The gripping head of a glazing robot swings on this pin, which is upright when the pane is. Boom and head together can tip it up to 132 degrees from there. Heights are from the middle of the joint. The fixed side has two lugs with 30 mm bores, from +1 to +26 mm and from -66 to -46 mm. The swinging yoke has dry 30 mm composite bushes, 14 mm long, centred at +35 and -37 mm.

A 1.5 mm thrust washer lies on the yoke's top at +44 mm. Caps 52 mm wide, each with an M10 screw, close both ends. The lower lug has a keyway for a 6 x 10 mm spring pin. A 600 kg pane pulls at each bush with about 19 kN. The head is swung by hand through 181 degrees, outdoors too. Yearly quantity: 200.

The upper bush pulls about 21 mm from the middle of its lug, so the pin sees some 410 N m, or about 155 MPa at 30 mm. 42CrMo4 carries that and can be hardened for the bushes. The pin is turned, induction-hardened between its ends, ground to 29.91 mm and given 0.02 mm of hard chrome, which is polished; 29.95 mm is the size over the chrome. Bare steel would rust outdoors and then scour the dry bushes. The pin is baked straight after plating, so that hydrogen from the bath can't crack its hardened skin.

Its length decides what the caps touch. At 113.5 mm it reaches from the top of the thrust washer to 2 mm below the lower lug. With the pin upright, the upper cap rests on the washer and carries the pin, while the lower cap stays clear, so tightening the screws can't clamp the yoke. Tipped past level, the yoke and pin slide 2 mm until the lower cap meets its lug, and the pane then hangs on both M10 screws. At 132 degrees it pulls with 5.9 kN x 0.67 = 3.9 kN, or 68 MPa on a screw's 58 mm2, which they carry easily. Each end is tapped M10, 22 mm deep. A cross hole 7 mm from the lower end takes the spring pin, which keeps the pin from turning, so that wear stays in the bushes.

The part in CadQuery (millimetres):

```python
"""King pin, along z with its lower end down. z = 0 is the middle of its length, 11.25 mm below the middle of the joint.

Its diameter is the size over 0.02 mm of hard chrome.
"""

import cadquery as cq

RUN = 0.05  # a running fit: off the shaft
PITCH = {3: 0.5, 4: 0.7, 5: 0.8, 6: 1, 8: 1.25, 10: 1.5, 12: 1.75}
PIN = 30
CAP_TAP = 22
KEY_D, KEY_L, KEY_OUT, KEY_IN = 6, 10, 4, 7  # a spring pin, so far out of the pivot pin and from its end, keeps it from turning
LUG_T = 20
YOKE_Z = 28
YOKE_T = 16
SWING_BUSH = (34, 14, 42, 2)
KING_WASHER, KING_FLOAT = (32, 54, 1.5), 2  # the king pin hangs on a thrust washer, and its lower cap stays clear
LUG_TOPS = [YOKE_Z - SWING_BUSH[3], -YOKE_Z - YOKE_T - SWING_BUSH[3]]


def tapped(d, depth):
    """Blind threads, with the tap drill's run-on and point."""
    core, floor = (d - PITCH[d]) / 2, depth + 3 * PITCH[d]
    return (
        cq.Workplane("XZ")
        .polyline([(0, 0), (0, -floor - 0.6 * core), (core, -floor), (core, -depth), (d / 2, -depth), (d / 2, 0)])
        .close()
        .revolve(360, (0, 0, 0), (0, 1, 0))
    )


KING_TOP = YOKE_Z + YOKE_T
KING_ENDS = (KING_TOP + KING_WASHER[2], LUG_TOPS[1] - LUG_T - KING_FLOAT)


def capped_pin(d, length):
    """Tapped at both ends for the caps' screws."""
    r, half = (d - RUN) / 2, length / 2
    thread = tapped(10, CAP_TAP).translate((0, 0, half))
    return (
        cq.Workplane("XY")
        .circle(r)
        .extrude(half, both=True)
        .faces("<Z or >Z")
        .edges()
        .chamfer(1)
        .cut(thread)
        .cut(thread.mirror("XY"))
    )


def key_seat(d, length):
    """The floor of the hole for a pivot pin's key."""
    return d / 2 + KEY_OUT - KEY_L, 0, KEY_IN - length / 2


def pivot_pin(d, length):
    r = KEY_D / 2
    key_hole = (
        cq.Workplane("XY", origin=key_seat(d, length))
        .polyline([(-0.6 * r, 0), (KEY_L, 0), (KEY_L, r), (0, r)])
        .close()
        .revolve(360, (0, 0, 0), (1, 0, 0))
    )
    return capped_pin(d, length).cut(key_hole)


result = pivot_pin(PIN, KING_ENDS[0] - KING_ENDS[1])
```
